On a toy arm's elbow drive, this part turns with a 3.175 mm square shaft and drives a nylon cup that is free on the same shaft, but must slip when a child forces the arm. The cup's bore has a radius of 17 mm and is 6.25 mm deep, with twelve notches evenly spaced, 1.05 mm deep, with a floor 0.4 mm wide and flanks at 30 degrees to the rim. It must carry 0.07 N m without slipping and let go between 0.09 and 0.16 N m, alike in both directions and many times over, dry. The set also holds a stiffer part that fits the same cup, and a child must tell the two apart at a glance; 100,000 are needed a year.

Four spring arms with a nose on each share the work. They grow from the ends of a 3 mm spoke, two leading and two trailing, so the clutch slips alike both ways. Each nose sits 60 degrees from the spoke, two notches on.

An arm is 1.7 mm thick at the spoke and tapers to about 1 mm, which spreads the bending. Over about 15 mm from the spoke's edge to the nose, a lift of 1 mm strains it by 1.5 × 1.7 × 1 / 15² = 1.1%, which acetal bears for many clicks. At 2.5 mm wide, an arm presses with about 2 N. With the 30 degree flank and a friction of 0.2, four noses at 17 mm give about 0.12 N m. Friction will move that, so it must be measured.

The hub keeps a full 6.15 mm for its grip on the shaft. The narrow arms and a white colour mark the part. It is injection moulded and gated in the hub, so no weld line crosses an arm.

The model, in CadQuery:

```python
"""Light clutch spring. The elbow's spring: its arms are narrower, and it is white, so that the two aren't mixed up."""

from math import acos, asin, cos, degrees, radians, sin, tan
import cadquery as cq

LAYER = 6.35
PLAY = 0.2  # the hub is this much thinner than its place on the shaft, so that the cup turns freely beside it
T = LAYER - PLAY
SHAFT_R = 0.6
SHAFT_SOCKET = 3.25
CRUSH_GAP, CRUSH_W, CRUSH_LAND, CRUSH_RAMP = 3.1, 0.4, 1.0, 0.6
CUP_R = 17.0
CUP_NOTCHES = 12
BOW_R, BOW, BOW_TAPER, BOW_SPOKE, LIGHT_BOW_W = 16.7, 1.7, 1.0, 3.0, 2.5
BOW_ARC, BOW_END = 2 * 360 / CUP_NOTCHES, 12  # from the spoke to a nose, and on to the arm's end
NOSE_LIFT = 1.0
NOSE_FLANK = 30
NOSE_TIP = 0.4
NOSE_FOOT = 16.3
CLUTCH_DRAFT = 0.55
GEAR_HUB = 7.6


def polar(length, angle, centre=(0, 0)):
    return (centre[0] + length * cos(radians(angle)), centre[1] + length * sin(radians(angle)))


def square_bore(size):
    """A square bore for the shaft, with a lead-in at both ends."""
    inner = cq.Sketch().rect(size, size).vertices().fillet(SHAFT_R)
    mouth = cq.Sketch().rect(size + 0.6, size + 0.6).vertices().fillet(SHAFT_R + 0.3)
    lead_in = (
        cq.Workplane("XY")
        .workplane(offset=T / 2 - 0.3)
        .placeSketch(inner, mouth.moved(cq.Location(cq.Vector(0, 0, 0.3))))
        .loft()
    )
    bore = cq.Workplane("XY").box(size, size, T).edges("|Z").fillet(SHAFT_R)
    return bore.union(lead_in).union(lead_in.mirror("XY"))


def shaft_socket():
    """A sliding square bore, with a short crush rib in the middle of each flat."""
    crest, foot = CRUSH_GAP / 2, SHAFT_SOCKET / 2
    rib = (
        cq.Workplane("XZ")
        .polyline([
            (crest, -CRUSH_LAND / 2),
            (foot, -CRUSH_LAND / 2 - CRUSH_RAMP),
            (foot, CRUSH_LAND / 2 + CRUSH_RAMP),
            (crest, CRUSH_LAND / 2),
        ])
        .close()
        .extrude(CRUSH_W / 2, both=True)
    )
    tool = square_bore(SHAFT_SOCKET)
    for angle in (0, 90, 180, 270):
        tool = tool.cut(rib.rotate((0, 0, 0), (0, 0, 1), angle))
    return tool


def nose(depth):
    """A nose of the clutch's spring, on +X."""
    tip, flare = CUP_R + NOSE_LIFT, (CUP_R + NOSE_LIFT - NOSE_FOOT) / tan(radians(NOSE_FLANK))
    return (
        cq.Workplane("XY")
        .polyline([
            (NOSE_FOOT, -NOSE_TIP / 2 - flare),
            (tip, -NOSE_TIP / 2),
            (tip, NOSE_TIP / 2),
            (NOSE_FOOT, NOSE_TIP / 2 + flare),
        ])
        .close()
        .extrude(depth, taper=CLUTCH_DRAFT)
    )


def bow(z):
    """The outline of a spoke and its two arms, on +Y, at a height; the draft sets its walls in."""
    inset = z * tan(radians(CLUTCH_DRAFT))
    gap = 90 - BOW_ARC - BOW_END
    spoke = BOW_SPOKE / 2 - inset
    outer = BOW_R - inset
    hollow = BOW_R - BOW + BOW_TAPER + inset
    centre = (0, -BOW_TAPER)

    # the fillet between the spoke and the arm
    reach = BOW_R - 2 * BOW + BOW_TAPER
    root = degrees(acos((BOW_SPOKE / 2 + BOW) / reach))
    fillet_centre = polar(reach, root, centre)
    fillet_mid = polar(BOW + inset, (180 + root) / 2, fillet_centre)
    fillet_end = polar(hollow, root, centre)

    # the arm's end
    end = gap + degrees(asin((inset + BOW_TAPER * cos(radians(gap))) / hollow))
    inner_mid = polar(hollow, (root + end) / 2, centre)
    inner_end = polar(hollow, end, centre)
    outer_end = polar(outer, gap + degrees(asin(inset / outer)))

    def left(point):
        return (-point[0], point[1])

    return (
        cq.Workplane("XY", origin=(0, 0, z))
        .moveTo(-spoke, 0)
        .lineTo(spoke, 0)
        .lineTo(spoke, fillet_centre[1])
        .threePointArc(fillet_mid, fillet_end)
        .threePointArc(inner_mid, inner_end)
        .lineTo(*outer_end)
        .threePointArc((0, outer), left(outer_end))
        .lineTo(*left(inner_end))
        .threePointArc(left(inner_mid), left(fillet_end))
        .threePointArc(left(fillet_mid), (-spoke, fillet_centre[1]))
        .close()
        .val()
    )


width = LIGHT_BOW_W

half = cq.Workplane(obj=cq.Solid.makeLoft([bow(0), bow(width / 2)], True))
spring = half.union(half.rotate((0, 0, 0), (0, 0, 1), 180))
for end in (90, 270):
    for side in (1, -1):
        spring = spring.union(nose(width / 2).rotate((0, 0, 0), (0, 0, 1), end + side * BOW_ARC))
spring = spring.union(spring.mirror("XY"))
spring = spring.union(cq.Workplane("XY").cylinder(T, GEAR_HUB / 2))
spring = spring.cut(shaft_socket())

result = spring
```
